Please design the turning outer ring of a crossed roller bearing in a robot joint gear. Heights count from its rear face.

- Rollers: forty, 4 mm, crossed, on a 70 mm circle at 5.6 mm; 376 N on the worst.
- They enter through this ring. A 5.99 mm radial plug with an O-ring 6.4 mm across then closes the way in. A 2.5 × 12 mm pin, parallel to the axis at 42 mm radius, holds the plug and must stand 1.4 mm out of the rear face.
- Rear: a gear flange with a 75.49 mm pilot, 1.1 mm high, sealed by a 77 × 1 mm O-ring. Two M2.5 screws on an 83 mm circle reach 3.85 mm in.
- Front: an oil seal, 69 × 78 × 5 mm.
- Customer: 90 mm housing bore, twelve M3 screws through on 84 mm. Plug and M2.5 screws lie midway between these, the two M2.5 screws opposite each other and 90° from the plug.
- Other parts turn past it above 15 mm.

Annual need: 5,000.

Roller contact decides the material: 100Cr6, forged, turned from both sides and drilled, with the raceway induction hardened. The raceway is ground with the plug pinned in place, so it crosses the plug without a step.

The ring stays in one piece and is 14.6 mm high. Its 6 mm loading hole has a 6.8 mm countersunk mouth, which leads the plug's O-ring in. The pin's seat is reamed 11.3 mm deep. The pin fills 10.6 mm of that, and the rest allows for its length tolerance.

At the rear, a 75.5 mm bore centres the flange with 0.01 mm of play. The O-ring groove beside it is 0.78 mm deep and squeezes the cord by 22%. The M2.5 threads run 4.8 mm deep.

The seal sits 0.2 mm below the front face. Between its seat and the 3.5 mm screw holes 1.25 mm of wall remains, and between these holes and the O-ring groove 0.6 mm.

The part in FreeCAD (millimetres):

```python
"""Outer ring, front up. Its rear face lies at z = FLANGE_T, so each z is 2.4 more than the height from that face."""

import math
import FreeCAD as App
import Part
from FreeCAD import Vector

OUTER_D = 90  # pilot, h7
EDGE = 0.3  # edge break and lead-in
BOLTS, BOLT_CIRCLE, BOLT_START = 12, 84, 15
BOLT_HOLE_D, BOLT_MOUTH_D = 3.5, 3.9  # clearance for M3
TAP_RUN, DRILL_POINT = 1.5, 140  # drilled on past a blind thread
FLANGE_T = 2.4
PILOT_D = 75.5
PILOT_H = 1.1
PILOT_R = 0.2
ROLLER_D = 4
ROLLER_CIRCLE, ROLLER_Z = 70, 8
VEE = ROLLER_D / math.sqrt(2)  # from a roller's centre to the root of a raceway
RELIEF_W, RELIEF_DEPTH = 0.9, 0.2  # grinding relief at the root
PLUG_D = 6
PLUG_MOUTH_D = 6.8
PLUG_ANGLE = 90
PIN_D = 2.5
PIN_L = 12
PIN_PROUD = 1.4
PIN_SPARE = 0.7  # reamed on past its tip, since the standard lets a pin be 0.5 longer
PIN_SEAT_D, PIN_SEAT_DEPTH, PIN_DRILL_D, PIN_RUN = PIN_D - 0.01, PIN_L - PIN_PROUD + PIN_SPARE, 2.3, 0.6  # a press fit
OUTER_FRONT = 17
OUTER_BORE_D, PILOT_DEPTH = 71, PILOT_H + EDGE
SEAL_D, SEAL_W, SEAL_SUNK, SEAL_LEAD = 78, 5, 0.2, 0.5  # seat H8
SEAL_FLOOR, SEAL_CORNER = OUTER_FRONT - SEAL_SUNK - SEAL_W, 0.4
ORING_BORE, ORING_CORD, ORING_GROOVE_W, ORING_GROOVE_DEPTH = 77, 1, 1.3, 0.78
ORING_CIRCLE = ORING_BORE + ORING_CORD
SCREWS = 2
SCREW_CIRCLE = 83
SCREW_D = 2.5
SCREW_PITCH = 0.45
SCREW_THREAD = 4.8
SCREW_MOUTH_D = 2.8

ORIGIN, X_AXIS, Z_AXIS = Vector(0, 0, 0), Vector(1, 0, 0), Vector(0, 0, 1)


def polar(radius, angle):
    return radius * math.cos(math.radians(angle)), radius * math.sin(math.radians(angle))


def raceway(shoulder_d, way):
    """A 90 degree V with its relief, from back to front. way: 1 in the outer ring, -1 in the inner."""
    root = ROLLER_CIRCLE / 2 + way * VEE
    half = [(shoulder_d / 2, abs(root - shoulder_d / 2)), (root - way * RELIEF_W / 2, RELIEF_W / 2), (root + way * RELIEF_DEPTH, RELIEF_W / 2)]
    return [(r, ROLLER_Z - h) for r, h in half] + [(r, ROLLER_Z + h) for r, h in half[::-1]]


def section(*stretches):
    """A half section through the axis, from runs of corners (radius, z) or (radius, z, fillet)."""
    # only square corners take a fillet, and the last corner takes none
    corners = [corner for stretch in stretches for corner in stretch]
    points = [Vector(corner[0], 0, corner[1]) for corner in corners]
    edges = []
    last = points[-1]
    for i, corner in enumerate(corners):
        point = points[i]
        if len(corner) > 2:
            back = (points[i - 1] - point).normalize() * corner[2]
            ahead = (points[i + 1] - point).normalize() * corner[2]
            middle = point + (back + ahead) * (1 - math.sqrt(0.5))
            edges.append(Part.LineSegment(last, point + back).toShape())
            edges.append(Part.Arc(point + back, middle, point + ahead).toShape())
            last = point + ahead
        else:
            edges.append(Part.LineSegment(last, point).toShape())
            last = point
    return Part.Face(Part.Wire(edges))


def drill_point(d):
    return d / 2 / math.tan(math.radians(DRILL_POINT / 2))


def through_hole(d, depth, mouth_d):
    """A hole from z = 0 down, with a 90 degree countersink."""
    return section([(0, 0), (mouth_d / 2, 0), (d / 2, (d - mouth_d) / 2), (d / 2, -depth), (0, -depth)]).revolve(ORIGIN, Z_AXIS, 360)


def blind_hole(d, depth, mouth_d, drill_d, run):
    """A countersunk hole from z = 0 down, its drill going on by run."""
    pilot = [(drill_d / 2, -depth), (drill_d / 2, -depth - run)]
    profile = section([(0, 0), (mouth_d / 2, 0), (d / 2, (d - mouth_d) / 2), (d / 2, -depth), *pilot, (0, -depth - run - drill_point(drill_d))])
    return profile.revolve(ORIGIN, Z_AXIS, 360)


def outer_ring_section():
    outside, seal, pilot, bore = OUTER_D / 2, SEAL_D / 2, PILOT_D / 2, OUTER_BORE_D / 2
    return {
        "rim": [(outside - EDGE, FLANGE_T), (outside, FLANGE_T + EDGE), (outside, OUTER_FRONT - EDGE), (outside - EDGE, OUTER_FRONT)],
        "seal seat": [(seal + SEAL_LEAD, OUTER_FRONT), (seal, OUTER_FRONT - 2 * SEAL_LEAD), (seal, SEAL_FLOOR, SEAL_CORNER), (bore, SEAL_FLOOR)],
        "raceway": raceway(OUTER_BORE_D, 1)[::-1],
        "pilot": [(bore, FLANGE_T + PILOT_DEPTH), (pilot, FLANGE_T + PILOT_DEPTH, PILOT_R), (pilot, FLANGE_T + EDGE), (pilot + EDGE, FLANGE_T)],
    }


ring = section(*outer_ring_section().values()).revolve(ORIGIN, Z_AXIS, 360)

bolt_hole = through_hole(BOLT_HOLE_D, OUTER_FRONT, BOLT_MOUTH_D)
for i in range(BOLTS):
    x, y = polar(BOLT_CIRCLE / 2, BOLT_START + i * 360 / BOLTS)
    ring = ring.cut(bolt_hole.translated(Vector(x, y, OUTER_FRONT)))

# O-ring groove and the flange screws' threads
groove_base = Vector(0, 0, FLANGE_T)
groove = Part.makeCylinder((ORING_CIRCLE + ORING_GROOVE_W) / 2, ORING_GROOVE_DEPTH, groove_base)
groove = groove.cut(Part.makeCylinder((ORING_CIRCLE - ORING_GROOVE_W) / 2, ORING_GROOVE_DEPTH, groove_base))
ring = ring.cut(groove)

screw_hole = blind_hole(SCREW_D, SCREW_THREAD, SCREW_MOUTH_D, SCREW_D - SCREW_PITCH, TAP_RUN).rotated(ORIGIN, X_AXIS, 180)
for i in range(SCREWS):
    x, y = polar(SCREW_CIRCLE / 2, i * 360 / SCREWS)
    ring = ring.cut(screw_hole.translated(Vector(x, y, FLANGE_T)))

# loading hole for the rollers, with a lead-in for the plug's O-ring, and the hole of the plug's pin
loading_hole = through_hole(PLUG_D, OUTER_D / 4, PLUG_MOUTH_D)
loading_hole.Placement = App.Placement(
    Vector(*polar(OUTER_D / 2, PLUG_ANGLE), ROLLER_Z),
    App.Rotation(Z_AXIS, Vector(*polar(1, PLUG_ANGLE), 0)),
)
ring = ring.cut(loading_hole)

pin_hole = blind_hole(PIN_SEAT_D, PIN_SEAT_DEPTH, PIN_D + 2 * EDGE, PIN_DRILL_D, PIN_RUN).rotated(ORIGIN, X_AXIS, 180)
ring = ring.cut(pin_hole.translated(Vector(*polar(BOLT_CIRCLE / 2, PLUG_ANGLE), FLANGE_T)))

result = ring
Part.show(result)
```
